The charging dock of a robot vacuum cleaner is a hollow housing, open below, that needs a bottom to close it and to hold its two contact springs and its power socket. With distances from the middle of the dock's rear edge and heights from the floor, the housing is 144 mm wide and 99 mm long with 1.8 mm walls that end 1.4 mm up, and a notch 42 mm wide runs in from the front to 64 mm; its bosses for 2.6 mm screws end 5.2 mm up, at 11 and 36 mm, 50 mm to each side. The springs, 0.35 mm thick, lie 2.6 mm up with 2.1 mm holes at 38 and 42 mm, 34 mm to each side, and press down with up to 2 N each, as the robot bears on them at 83 mm; they rise from the sole at 49 mm, and a rib of the housing over each, at 46 to 47 mm, keeps it down; the 9 x 14 x 11 mm socket also stands 2.6 mm up, centred at 24 mm, its mouth 68.2 mm to one side and its plug hole from 3.4 mm above its base, and a rib of the housing keeps it down; the plug's body, 10 mm across and centred 6.5 mm above that base, passes through the housing's wall to the mouth; four stick-on feet 1 mm thick go below, and 100,000 are needed a year.

With the springs fastened to it, as said below, only a few newtons bend the sole, and it can be a 1.6 mm ABS plate, moulded so that every holding feature comes with it. It follows the housing's outline and notch, 0.2 mm inside the walls. Its underside is 1 mm up, which is the thickness of the feet.

Four bosses 8 mm across rise to meet the housing's. The screw heads are sunk in them against 1.6 mm of material, so they cannot scratch the floor.

Each spring drops over two 2 mm pegs. Two pegs stop it from turning, and at 1.5 mm they stand well above the thin metal, so it stays in place until the housing closes over it.

In use, plain pegs are not enough. The housing's rib is so near the spring's foot that 2 N at the contact press the sole down with 2 x (83 - 46) / (49 - 46) = 25 N. Taken as a strip 40 mm wide that reaches 20 mm from the nearest boss, the plate would bow by about 2 mm, and each 0.1 mm lets the contact sink by 1.2 mm. Before the sole is used, the pegs must be melted over the springs into flat heads 3 mm across and 0.5 mm thick. The front peg then holds 2 x 34 / 7 = 10 N, which is only 3 MPa in it.

The socket stands in a frame with 1.4 mm walls, which takes the push and pull of the plug. The frame is 3 mm high, just below the plug's hole. But the plug's body reaches down to 6.5 - 5 = 1.5 mm, so it strikes the frame's front wall and stops 1.45 mm short of the socket. Before the sole is made, that wall must be lowered to 1 mm; the housing's rib keeps the socket from climbing over it.

The part in CadQuery (millimetres):

```python
"""Dock sole. The middle of the dock's rear edge is at x = -205, y = 0; the front faces +x, and the floor is z = 0. Left and right are as seen from the front."""

import cadquery as cq

WALL = 2
CLEAR = 2.9
HEAD = 5.4
SIDES = (-1, 1)  # left, right
PAD_Y = 34
CASTER_X = -120
PIN_D = 2
DOCK = (-205, -158, -72, 72)
DOCK_CORNER = 11
RAMP_X = -106
RAMP_CORNER = 8
RAMP_NOTCH = 21
SOLE_Z = (1, 2.6)
SOLE_SCREWS = [(x, side * 50) for x in (-194, -169) for side in SIDES]
CONTACT_PEGS = (-167, -163)
JACK, JACK_X, JACK_Y = (9, 14, 11), -181, 68.2  # DC socket 5.5 x 2.1


low, high = SOLE_Z
thickness = high - low

notch = (
    cq.Workplane("XY", origin=(CASTER_X - RAMP_NOTCH - WALL, 0, low))
    .box(145, 2 * (RAMP_NOTCH + WALL), thickness, centered=(False, True, False))
    .edges("|Z")
    .fillet(12 + WALL)
)
plate = (
    cq.Workplane("XY", origin=(DOCK[0] + WALL, 0, low))
    .box(RAMP_X - DOCK[0] - 2 * WALL, DOCK[3] - DOCK[2] - 2 * WALL, thickness, centered=(False, True, False))
    .edges("|Z and <X")
    .fillet(DOCK_CORNER - WALL)
    .edges("|Z and >X")
    .fillet(RAMP_CORNER - WALL)
    .cut(notch)
)

bosses = cq.Workplane("XY", origin=(0, 0, high)).pushPoints(SOLE_SCREWS).circle((HEAD + 2.6) / 2).extrude(2.6)
pegs = (
    cq.Workplane("XY", origin=(0, 0, high))
    .pushPoints([(x, side * PAD_Y) for x in CONTACT_PEGS for side in SIDES])
    .circle(PIN_D / 2)
    .extrude(1.5)
)

jack_length, jack_width = JACK[0] + 2 * 0.05, JACK[1] + 2 * 0.05
jack_frame = (
    cq.Workplane("XY", origin=(JACK_X, JACK_Y - JACK[1] / 2, high))
    .rect(jack_length + 2 * 1.4, jack_width + 2 * 1.4)
    .rect(jack_length, jack_width)
    .extrude(3)
)

screws = cq.Workplane("XY", origin=(0, 0, low)).pushPoints(SOLE_SCREWS)
heads = screws.circle(HEAD / 2).extrude(thickness + 1)
shanks = (
    cq.Workplane("XY", origin=(0, 0, low))
    .pushPoints(SOLE_SCREWS)
    .circle(CLEAR / 2)
    .extrude(thickness + 2.6)
)

result = plate.union(bosses).union(pegs).union(jack_frame).cut(heads).cut(shanks)
```
